A sensor post stands on the roof of a driverless truck. Its foot plate is screwed down through the plastic roof to the part wanted here, which must keep the post's force off the plastic.

Positions are from the truck's centre line (x) and the mast's front face (y):

- two upright steel legs below, each 8 thick, outer faces at x ±110, from y 620 to 935;
- foot plate screws from above: M8 at x ±80, y 645 and 745; M6 at x ±125, y 910;
- post cables come up through a 50 mm opening at x 0, y 897;
- the top face lies 4 under the foot plate, with loose washers between.

The post weighs about 28 kg, centred some 380 above, and sees 3 m/s² in a hard stop. Dry indoor use, 120 pieces a year.

A hard stop puts 28 x 3 x 0.38 = 32 N m on the joint. Over the 265 mm between the front and rear screws that is only about 120 N, so the thickness follows from the threads. An 8 mm plate gives the M8 screws one diameter of engagement and welds well to legs of the same thickness.

I laser-cut it from S235, 220 wide and 315 long, so its edges end flush with the legs' outer faces and ends. The two M6 screws lie 15 mm outside the legs. Widening the whole plate for them would be waste, so a 28 mm long tab on each side carries the thread and reaches x 138. The 50 mm cable hole is cut with the outline. The part is welded to the legs and coated with them.

CAD program (FreeCAD, mm):

```python
"""Pedestal top."""

import FreeCAD as App
import Part
from FreeCAD import Vector

SIDES = (-1, 1)
PEDESTAL_X, PEDESTAL_T, PEDESTAL_Y = 102, 8, (620, 935)
POST_Y = 902
POST_DUCT_Y, POST_DUCT_D = POST_Y - 5, 50
LID_SCREWS = [(s * 80, y) for s in SIDES for y in (645, 745)]
POST_SCREWS = [(s * 125, 910) for s in SIDES]


def holes(spots, d, depth):
    """Plain upright holes, from z = 0 up to depth."""
    return [Part.makeCylinder(d / 2, depth, Vector(x, y, 0)) for x, y in spots]


def block(x0, x1, y0, y1, z0, z1, r):
    """A block with rounded upright edges."""
    box = Part.makeBox(x1 - x0, y1 - y0, z1 - z0, Vector(x0, y0, z0))
    upright = [e for e in box.Edges if abs(e.Vertexes[0].Z - e.Vertexes[1].Z) > 1e-6]
    return box.makeFillet(r, upright)


top = block(-PEDESTAL_X - PEDESTAL_T, PEDESTAL_X + PEDESTAL_T, *PEDESTAL_Y, 0, PEDESTAL_T, 6)
x, y = POST_SCREWS[1]
top = top.fuse(block(-x - 13, x + 13, y - 14, y + 14, 0, PEDESTAL_T, 10)).removeSplitter()
top = top.cut(
    holes([(0, POST_DUCT_Y)], POST_DUCT_D, PEDESTAL_T)
    + holes(LID_SCREWS, 8, PEDESTAL_T)
    + holes(POST_SCREWS, 6, PEDESTAL_T)
)

result = top
Part.show(result)
```
